When the rod of a small knee damper moves in, it displaces 3.3 cm³ of oil, and this piston makes room for it. It slides in a 22 mm bore; measured from the bore's closed end, a fixed rim of 19.5 x 21.8 mm lies 27.5 mm down. The oil is on the closed side at 7 to 12 bar. It comes in through a 3.5 mm hole in the bore's wall, centred 2.5 mm from the closed end, which the seal must not cross, and leaves through a check valve set flush in the closed end. On the other side a spring, 19 mm across, stands on a seat 62 mm down and is 52 mm long with the piston at rest. The travel needed is 8.7 mm for the rod, 2.8 mm for warm oil, and 2 mm back towards the closed end. During filling, a threaded tool must hold the piston from the spring's side. It moves with every step, from -5 to 45 °C, without losing oil. Quantity: 1,500 a year.

The travel adds up to 13.5 mm, and 27.5 mm are free, so the piston can be 14 mm long. The load is small: 1.2 MPa on 380 mm² is 456 N. Turned 6061-T6 is enough, anodised against wear.

The spring sits in a 19.5 mm pocket, 6 mm deep. That keeps it centred and leaves a 1.2 mm skirt, which meets the fixed rim at the end of the travel. The groove for an 18 x 2 mm O-ring lies above the pocket's floor, where the metal behind it is thick. Its bottom is 18.7 mm across, so the cord of 2 mm is squeezed into 1.65 mm.

The body is 21.92 mm across, which leaves 0.08 mm of play in the bore. Its top 2.8 mm are only 18 mm across, so the oil hole in the wall stays open with the piston at rest. With the piston right back against the closed end, the groove lies 4.15 to 6.85 mm from that end. The oil presses the cord, about 2.4 mm wide when squeezed, against the groove's far side, so it starts at 4.4 mm. The hole ends at 4.25 mm, so the seal just stays clear of it. An M4 hole for the filling tool starts at the pocket's floor. With its drilled end it is 5.9 mm deep in 8 mm of metal, so it never breaks through to the oil.

CAD program (CadQuery, mm):

```python
"""Accumulator piston, drawn at rest: the bore's closed end is at z = 22, the spring's seat at z = -40."""

import cadquery as cq

EDGE = 0.3
TAP_RUN = 2                             # pitches drilled past a thread
STORE_D = 22
STORE_Z = 6
STORE_RING_Z = 14.5
STORE_CROWN = 20
SPRING_Z = -40
SPRING_LENGTH = 52
SPRING_ROOM = 19.5
SPRING_END = SPRING_Z + SPRING_LENGTH
THREAD_D, PITCH, THREAD_DEPTH = 4, 0.7, 4.5

r = (STORE_D - 0.08) / 2
groove_r = 18.7 / 2
crown_r = 18 / 2

# Ends and shoulders are chamfered, grooves are not.
piston = (
    cq.Workplane("XZ")
    .polyline([
        (0, STORE_Z),
        (r - EDGE, STORE_Z),
        (r, STORE_Z + EDGE),
        (r, STORE_RING_Z - 1.35),
        (groove_r, STORE_RING_Z - 1.35),
        (groove_r, STORE_RING_Z + 1.35),
        (r, STORE_RING_Z + 1.35),
        (r, 17.2 - EDGE),
        (r - EDGE, 17.2),
        (crown_r, 17.2),
        (crown_r, STORE_CROWN - EDGE),
        (crown_r - EDGE, STORE_CROWN),
        (0, STORE_CROWN),
    ])
    .close()
    .revolve(360, (0, 0, 0), (0, 1, 0))
)

spring_room = cq.Workplane("XY", origin=(0, 0, STORE_Z)).circle(SPRING_ROOM / 2).extrude(SPRING_END - STORE_Z)

# A tapped hole with the drilled depth under its thread.
seat = cq.Workplane("XY", origin=(0, 0, SPRING_END))
thread = seat.circle(THREAD_D / 2).extrude(THREAD_DEPTH)
drill = seat.circle((THREAD_D - PITCH) / 2).extrude(THREAD_DEPTH + TAP_RUN * PITCH)

result = piston.cut(spring_room).cut(thread).cut(drill)
```
